To grip a magnetic switch by its ends, a sliding block must push on the front end while a fixed jaw holds the rear. The datum is the carrier's front end. The switch's front end lies 3.3 to 3.8 mm behind it, depending on the switch. The carrier's flat roof is 12.3 mm from the axis of an 18 mm barrel below, and the room between runs from 1 to 12.4 mm, its front upper corner rounded by 0.9 mm. The switch lies in a seat on either flank of the carrier. The flanks are 11.6 mm apart at the roof and lean in toward the barrel, 28 degrees from upright; the seats are sunk 1 mm, measured sideways. The roof has two grooves, 1.7 mm wide, 1.1 mm deep and 6.2 mm apart, whose front ends slope at 45 degrees from 2.2 mm on. They end at 11.6 mm. An M2.5 screw comes down through the roof at 4.2 mm and pulls with 100 N; the switch should be held against 20 N. Annual need is 6,000.

The screw pulls upward but the switch must be pushed rearward, so the block works as a wedge. Two ribs on its flat back, 1.5 mm wide and 1 mm high, run in the carrier's grooves. Their 45 degree front ends turn 0.7 mm of lift into 0.7 mm of travel: 0.5 mm is the spread between the shortest and longest switch, and 0.2 mm is reserve. Of the screw's 100 N, I expect about 40 N at the jaws after friction, to be tested. Without the reserve the shortest switch would get none of it: the block's back would meet the roof just as the jaw touches that switch. So with the back against the roof, the jaws' square faces stand at 4.0 mm, 0.2 mm past the front end of the shortest switch. The longest switch leaves only 0.3 mm of the ribs' height on the ramps, about 1.3 mm² in all. The screw's full pull can put up to 110 MPa on that, so the test must include this switch.

The jaws are ridges across both flanks that stand out 0.9 mm sideways, or 0.8 mm square to the slope, square toward the switch and blended behind.

The screw stays still while the block slides. Its hole is therefore a slot 0.7 mm longer than wide, and a captive M2.5 nut sits in a pocket that lets the block move past it. It must be a thin nut, 1.6 mm high at most; a normal one of 2 mm would strike the barrel when the block is lowered. The wall over the nut is 0.9 mm, which leaves the lowered nut 0.1 mm clear of the barrel; with 1.1 mm even the thin nut would strike. The underside is hollowed to clear the barrel even when the block is lowered.

It is injection-moulded in PBT-GF30, parted at the flat back.

CAD program (build123d, mm):

```python
"""Switch clamp block. Front half of the switch seats, drawn shut: its screw draws it up the ramps, which drive its jaws rearward onto the switch."""

from math import radians, tan
from build123d import *

EDGE = 0.3
MOULD_PLAY = 0.2
DRAFT = 0.6
CLEARANCE = {2: 2.4, 2.5: 2.9, 3: 3.3}
BASE_T = 3.9
BASE_GAP = 0.1
BARREL_D = 18
BARREL_END = 19.4
GROOVE_W = 4
RING_L = 2.5
COVER_D = 18.6
COVER_GAP = 0.5
CARRIER_L = 24.5
CARRIER_W = 11.6
CARRIER_WAIST = 12.3
CARRIER_SLANT = 28
CARRIER_FOOT = 8
SEAT_FROM = 1
SEAT_DEPTH = 1
SEAT_R = 0.9
JAW_H = 0.9
JAW_BLEND = 0.5
SLIDING_JAW = (2.3, 4)  # 0.2 past the front end of the shortest switch
CLAMP_END, CLAMP_GAP, CLAMP_SCREW_X = 11.9, 0.5, 4.2
CLAMP_TRAVEL, RAMP_X, RIB_SPAN, RIB_W, RIB_H = 0.7, 2.2, 6.2, 1.5, 1
CARRIER_M = 2.5
CLAMP_NUT_AF = 5
CLAMP_ROOF = 0.9
RING_D = BARREL_D - 2 * (BARREL_END - BASE_T) * tan(radians(DRAFT))


def lean(height):
    return height * tan(radians(DRAFT))


def contour(*corners):
    """(radius, z) points of a turned outline from corners (diameter, z) or (diameter, z, chamfer)."""
    at = [Vector(c[0] / 2, c[1]) for c in corners]
    points = []
    for k, corner in enumerate(corners):
        points += [at[k] + (at[n] - at[k]).normalized() * corner[2] for n in (k - 1, k + 1)] if len(corner) > 2 else [at[k]]
    return [(p.X, p.Y) for p in points]


def half_section(outside, inside=(), rounds=()):
    """The sketch to revolve about z; both outlines run the same way along the axis. rounds: (corner, radius)."""
    with BuildSketch(Plane.XZ) as section:
        with BuildLine():
            Polyline(*outside, *reversed(inside), close=True)
        make_face()
        for corner, radius in rounds:
            fillet(section.vertices().sort_by_distance((*corner, 0))[0], radius)
    return section.sketch


def flank_y(z, sunk=0):
    return CARRIER_W / 2 - sunk - (CARRIER_WAIST - z) * tan(radians(CARRIER_SLANT))


def keel(x0, x1, sunk):
    """A length of the carrier's wedge-shaped underside, its flanks sunk by so much."""
    with BuildPart() as wedge:
        for z in (CARRIER_WAIST, CARRIER_FOOT):
            with BuildSketch(Plane.XY.offset(z)), Locations(((x0 + x1) / 2, 0)):
                Rectangle(x1 - x0 - 2 * lean(CARRIER_WAIST - z), 2 * flank_y(z, sunk))
        loft(ruled=True)
    return wedge.part


def jaw(x0, x1, back):
    """A ridge across both switch seats, square toward the switch and blended at its back (0: at x0, -1: at x1)."""
    with BuildPart() as ridge:
        add(keel(x0, x1, SEAT_DEPTH - JAW_H))
        fillet(ridge.faces().sort_by(Axis.X)[back].edges().filter_by(Axis.Y, reverse=True), JAW_BLEND)
    return ridge.part


def wedge_ribs(play=0):
    """Two guide ribs on the clamp block's back, or with play their grooves in the carrier; their front ends are 45 degree ramps."""
    high, end = RIB_H + play / 2, CLAMP_END - CLAMP_GAP + play
    with BuildPart() as ribs:
        for side in (-1, 1):
            with BuildSketch(Plane.XZ.offset(side * RIB_SPAN / 2)), Locations((0, CARRIER_WAIST)):
                Polygon((RAMP_X, 0), (end, 0), (end, high), (RAMP_X + high, high), align=None)
            extrude(amount=(RIB_W + play) / 2, both=True)
    return ribs.part


def saddle(play=0):
    """The barrel as the carrier meets it, with play round it; the wider step at its rear end lies beyond this block."""
    end = BARREL_END - BASE_T - BASE_GAP
    step, over = end + GROOVE_W + RING_L - EDGE, COVER_D + 2 * COVER_GAP
    section = contour((0, -BASE_GAP), (BARREL_D + 2 * play, -BASE_GAP), (RING_D + 2 * play, end), (RING_D + 2 * play, step), (over, step), (over, CARRIER_L + 1), (0, CARRIER_L + 1))
    with BuildPart() as barrel:
        revolve(Rot(0, 90, 0) * half_section(section), Axis.X)
    return barrel.part


pocket = CLAMP_NUT_AF + MOULD_PLAY
with BuildPart() as block:
    add(keel(SEAT_FROM + SEAT_R, CLAMP_END, SEAT_DEPTH))
    add(jaw(*SLIDING_JAW, 0))
    add(wedge_ribs())
    with Locations((0, 0, CLAMP_TRAVEL)):
        add(saddle(BASE_GAP), mode=Mode.SUBTRACT)
    # Nut and screw stay where they are as the block slides
    with BuildSketch(), Locations((CLAMP_SCREW_X + CLAMP_TRAVEL, 0)):
        RegularPolygon(pocket / 2, 6, major_radius=False)
        Rectangle(CLAMP_SCREW_X, pocket, align=(Align.MAX, Align.CENTER))
    extrude(amount=CARRIER_WAIST - CLAMP_ROOF, mode=Mode.SUBTRACT)
    with BuildSketch(), Locations((CLAMP_SCREW_X + CLAMP_TRAVEL / 2, 0)):
        SlotCenterToCenter(CLAMP_TRAVEL, CLEARANCE[CARRIER_M])
    extrude(amount=CARRIER_WAIST, mode=Mode.SUBTRACT)

result = block.part
```
